An aluminium tube, 60 mm outside and 54 mm inside, stands upright on the 6 mm aluminium top of a vibrating concrete-levelling head and carries a laser receiver some 1.4 m up; design the foot that joins the two. Four M10 bolts come up through the top plate on a 116 mm circle, and their nuts sit on 20 mm washers. At a 2 g jolt the mast bends the joint with about 120 Nm, any play would show as a height error, and water that gets into the tube has to leave through a 20 mm hole in the plate on the mast's axis. The need is 80 a year.

To have no play, the tube is glued into a deep socket rather than clamped. The bore is 60.2 mm, which leaves a thin film for epoxy, and 112 mm deep, nearly twice the tube's diameter, so the bending becomes a small side force at each end of the socket.

The flange is 140 mm in diameter and 16 mm thick. The body above it starts at 92 mm, which leaves 2 mm beside each washer, and tapers to 70 mm at the top, where little moment is left. The bolts stand in two rows 82 mm apart, so 120 Nm puts only about 730 N on each.

A 40 mm hole in the socket's floor leaves a ledge for the tube to stand on and lets water reach the hole in the plate.

All of this is round, so the foot is turned from 6061 bar in two holdings and drilled; 80 a year would not repay a casting pattern.

The model, in build123d:

```python
"""Mast foot."""

import functools
import math
from build123d import *

piece = functools.cache
CLEAR = {3: 3.4, 4: 4.5, 6: 6.6, 8: 9, 10: 11, 12: 13.5}  # clearance holes
MAST_D = 60
MAST_FOOT_D, MAST_FLANGE_T, MAST_FOOT_H, MAST_PCD, MAST_DRAIN_D = 140, 16, 128, 116, 40


def sin(degrees):
    return math.sin(math.radians(degrees))


def cos(degrees):
    return math.cos(math.radians(degrees))


def half_section(*points):
    """The half section of a turned piece, from (diameter, z) points."""
    with BuildSketch(Plane.XZ) as section:
        Polygon(*[(d / 2, z) for d, z in points], align=None)
    return section.sketch


def circles(plane, d, places):
    """Holes of one size."""
    with BuildSketch(plane) as holes:
        with Locations(*places):
            Circle(d / 2)
    return holes.sketch


def on_circle(pcd, count, start=0):
    return [(pcd / 2 * cos(start + k * 360 / count), pcd / 2 * sin(start + k * 360 / count)) for k in range(count)]


@piece
def make_mast_foot():
    with BuildPart() as foot:
        revolve(half_section((MAST_DRAIN_D, 0), (MAST_FOOT_D, 0), (MAST_FOOT_D, MAST_FLANGE_T - 2), (MAST_FOOT_D - 4, MAST_FLANGE_T),
                             (92, MAST_FLANGE_T), (82, MAST_FOOT_H - 14), (70, MAST_FOOT_H),
                             (MAST_D + 2, MAST_FOOT_H), (MAST_D + 0.2, MAST_FOOT_H - 1), (MAST_D + 0.2, MAST_FLANGE_T), (MAST_DRAIN_D, MAST_FLANGE_T)), axis=Axis.Z)
        extrude(circles(Plane.XY, CLEAR[10], on_circle(MAST_PCD, 4, 45)), amount=MAST_FLANGE_T, mode=Mode.SUBTRACT)
    return foot.part


result = make_mast_foot()
```
